We need the upper half of a belt-end clamp: it presses the belt into a grooved plate and is the piece by which the belt is tensioned. Two per axis, 800 a year. Heights count from the grooved plate's top, lengths from the carriage side of its head, y outward.

The plate's head is 38 wide and 17.5 long. Its tail, 22.6 wide, runs 44 toward -y into a tunnel 24.6 wide with its roof at 5.5. The belt is 22 wide, with 1.5 of its back above the plate. M3 threads in the plate lie at y 4, 14.5 either side. Two fixed M4 screws, also 14.5 either side, hold the clamp down at y 10.5 to 13 over its 2.5 mm of adjustment. An M5 screw on the centre line, at height 10.7, pulls it toward -y with up to 1,270 N. A hood leaves 17 of height over the middle 25 of width.

The plan copies the plate below, head and tail, so belt and plate are covered over their full length. A channel 22.6 wide and 1.3 deep takes the belt's 1.5 mm back and squeezes it by 0.2. The body is 5.2 thick, 0.3 under the tunnel's roof, so the roof backs the tail if it tries to lift.

Two countersunk M3 holes join the halves. The M4 holes are slots with 2.5 mm of travel: the screws hold the clamp down while it is drawn, then lock it.

The pull enters through a lug 14 wide and 7 thick, with a 5.5 mm hole. The screw acts 5.5 mm above the lug's foot, so the stress there is 1,270 x 5.5 / (14 x 7² / 6) = 61 MPa, far below the yield of 7075. The lug reaches height 16.2 and stays under the hood.

Lug and body are milled from one piece, so the pull crosses no joint between them. From the body, the M3 screws pass it on to the grooved plate.

The part in FreeCAD (millimetres):

```python
"""Lug clamp. It presses the belt into the grooves, and the tunnel's roof backs its tail.
The tension screw draws it by its lug to any setting, while two screws through the slots hold it down; tightened, they lock it on the carriage.
The grooved plate's top, from which the brief counts heights, lies at z = 59.3."""

import FreeCAD as App
import Part
from FreeCAD import Vector

AXIS_Z = 36
CLEAR = {3: 3.4, 4: 4.5, 5: 5.5}
SINK = {3: 6.72, 4: 8.96}  # ISO 10642
BELT_T = 3.6
BELT_TOOTH_H = 2.1
PULLEY_D = 46.6
LAND_Z = AXIS_Z + PULLEY_D / 2
BACK_T = BELT_T - BELT_TOOTH_H
GRIP_W = 38
GRIP_L = 17.5
GRIP_TAIL = 44
GRIP_TOP = 64.5
GRIP_R = 2
GRIP_CHANNEL, SQUEEZE = 22.6, 0.2
GRIP_SCREW_X, GRIP_SCREW_Y = 14.5, 4  # beside the belt
HOLD_SLOT = (10.5, 13)
LUG_W = 14
LUG_L = 7
LUG_TOP = 75.5
TENSION_Z = 70
SIDES = (1, -1)


def slab(x, y, z):
    """A box between two x, two y and two z."""
    return Part.makeBox(x[1] - x[0], y[1] - y[0], z[1] - z[0], Vector(x[0], y[0], z[0]))


def both_sides(half):
    """An outline from its right half."""
    return [*half, *[(-x, z) for x, z in reversed(half) if x]]


def grip_plan():
    """The head begins at y = 0; the tail runs toward -y and has a lead-in."""
    tail = GRIP_CHANNEL / 2
    outline = both_sides([
        (tail - 1, -GRIP_TAIL),
        (tail, -GRIP_TAIL + 1),
        (tail, 0),
        (GRIP_W / 2, 0),
        (GRIP_W / 2, GRIP_L),
    ])
    points = [Vector(x, y, LAND_Z) for x, y in outline]
    return Part.Face(Part.makePolygon(points + points[:1]))


def grip_screws():
    return [(side * GRIP_SCREW_X, GRIP_SCREW_Y) for side in SIDES]


def hold_slots():
    slots = []
    r = CLEAR[4] / 2
    y0, y1 = HOLD_SLOT
    for side in SIDES:
        x = side * GRIP_SCREW_X
        a, b = Vector(x + r, y0, LAND_Z), Vector(x + r, y1, LAND_Z)
        c, d = Vector(x - r, y1, LAND_Z), Vector(x - r, y0, LAND_Z)
        slots.append(Part.Face(Part.Wire([
            Part.LineSegment(a, b).toShape(),
            Part.Arc(b, Vector(x, y1 + r, LAND_Z), c).toShape(),
            Part.LineSegment(c, d).toShape(),
            Part.Arc(d, Vector(x, y0 - r, LAND_Z), a).toShape(),
        ])))
    return slots


back = (LAND_Z, LAND_Z + BACK_T - SQUEEZE)
up = Vector(0, 0, GRIP_TOP - LAND_Z)

clamp = grip_plan().extrude(up)
corners = [
    e for e in clamp.Edges
    if abs(e.CenterOfMass.y) < 0.1 and abs(e.CenterOfMass.x) < GRIP_CHANNEL / 2 + 0.1
]
clamp = clamp.makeFillet(GRIP_R, corners)
for slot in hold_slots():
    clamp = clamp.cut(slot.extrude(up))
clamp = clamp.cut(slab((-GRIP_W, GRIP_W), (-GRIP_TAIL, 0), back))
clamp = clamp.cut(slab((-GRIP_CHANNEL / 2, GRIP_CHANNEL / 2), (0, GRIP_L), back))
clamp = clamp.fuse(slab((-LUG_W / 2, LUG_W / 2), (0, LUG_L), (GRIP_TOP, LUG_TOP))).removeSplitter()

sink_depth = (SINK[3] - CLEAR[3]) / 2  # 90 degrees
for x, y in grip_screws():
    clamp = clamp.cut(Part.makeCylinder(CLEAR[3] / 2, GRIP_TOP - LAND_Z, Vector(x, y, LAND_Z)))
    clamp = clamp.cut(Part.makeCone(CLEAR[3] / 2, SINK[3] / 2, sink_depth, Vector(x, y, GRIP_TOP - sink_depth)))
clamp = clamp.cut(Part.makeCylinder(CLEAR[5] / 2, LUG_L, Vector(0, 0, TENSION_Z), Vector(0, 1, 0)))

result = clamp.removeSplitter()
Part.show(result)
```
